A thin black line should close the view between a robot figure's blue collar and its white head. The collar, of ABS, ends in a flat oval rim whose half axes are 103.5 x 118 mm inside and 107 x 121.5 mm outside. The head is a ball that passes through without touching: in the rim's plane its half axes are 99.5 x 113.9 mm, and 2 mm higher they are 101.7 x 116.5 mm. The part carries no load, but torso and head may shift against each other by 0.8 mm with temperature. It is used indoors, and 300 are needed a year.

The head widens upward, so every millimetre of height costs clearance. At 2 mm thick, with its inside flush with the rim's, the ring keeps about 1 mm from the ball, measured square to its surface. That leaves room for the 0.8 mm shift.

It is 4 mm wide on a 3.5 mm rim. The extra 0.5 mm overhangs outside and hides the glue and the paint's edge.

Black ABS sheet needs no paint and cements to the ABS collar. The rim is flat, so the ring can be too, and a CNC router cuts it from sheet without any mould or die. A laser would melt the edge, which stays in view, and ABS gives off toxic fumes under it, hydrogen cyanide among them. Four tangent arcs on each edge make the oval.

CAD program (build123d, mm):

```python
"""Neck ring."""

import math
from build123d import *

RING_HOLE, RING_W, RING_T = (103.5, 118), 4, 2  # half axes inside, width, thickness


def oval(a, b):
    """Four arcs that follow an ellipse with the half axes a along x and b, the longer one, along y."""
    chord = math.hypot(a, b)
    small, large = (chord - b + a) * chord / (2 * b), (chord + b - a) * chord / (2 * a)
    turn = math.degrees(math.atan2(b - small, large - a))
    with BuildSketch(mode=Mode.PRIVATE) as sketch:
        with BuildLine():
            for s, start in ((1, 0), (-1, 180)):
                CenterArc((s * (a - large), 0), large, start - turn, 2 * turn)
                CenterArc((0, s * (b - small)), small, start + turn, 180 - 2 * turn)
        make_face()
    return sketch.face()


def ring_outline():
    return oval(*[half + RING_W for half in RING_HOLE])


face = ring_outline() - oval(*RING_HOLE)
thickness = RING_T
holes = []

with BuildPart() as sheet:
    with BuildSketch():
        add(face)
        for x, y, d in holes:
            with Locations((x, y)):
                Circle(d / 2, mode=Mode.SUBTRACT)
    extrude(amount=thickness)

result = sheet.part
```
